We need the lid that keeps a toothed drive belt in its anchor at each end of a linear axis. The anchor block is 45 mm long and has a channel 48 mm wide; take the middle of the channel's floor as datum, x along the belt. The belt is 25 mm wide, lies in a toothed groove along x, and its back stands 0.2 mm above the floor. The floor has four M5 threads at x ±12.5, y ±18.5, each 11 mm deep.

The belt pulls with 1.2 kN at most. Its sloping teeth turn up to 500 N of that into lift against the lid. The room above is open. Moulding shop, some oil mist; 600 a year.

The block's grooves take the belt's pull; this plate only has to keep the teeth from climbing out. The 500 N of lift acts over the belt's 25 mm, between screws 37 mm apart. That bends the plate by 250 x 12.25 = 3.1 N m, or about 10 MPa in 45 x 6.35 mm of steel, so the plate stays practically flat and presses the belt down by its 0.2 mm along the whole length.

It is laser-cut from 6.35 mm S235 and blackened. At 45 x 47 mm it covers the full toothed length and drops into the channel with 0.5 mm free on each side. The four 5.5 mm holes pass 3 mm clear of the belt's edges. The corners are rounded by 2 mm. It has no top or bottom, so it cannot be fitted wrongly.

The part in FreeCAD (millimetres):

```python
"""Belt plate."""

import FreeCAD as App
import Part
from FreeCAD import Vector

PLATE_6 = 6.35
CLEAR = {3: 3.4, 4: 4.5, 5: 5.5, 6: 6.6, 8: 9, 10: 11}
STOP_L = 45
STOP_CHANNEL = 48
STOP_CLAMP_SCREWS = [(x, y) for x in (-12.5, 12.5) for y in (-18.5, 18.5)]

width = STOP_CHANNEL - 1
plate = Part.makeBox(STOP_L, width, PLATE_6, Vector(-STOP_L / 2, -width / 2, 0))
corners = [
    e for e in plate.Edges
    if abs(e.BoundBox.ZLength - PLATE_6) < 0.01
]
plate = plate.makeFillet(2, corners)

holes = [
    Part.makeCylinder(CLEAR[5] / 2, PLATE_6 + 2, Vector(x, y, -1))
    for x, y in STOP_CLAMP_SCREWS
]
plate = plate.cut(holes)

result = plate
Part.show(result)
```
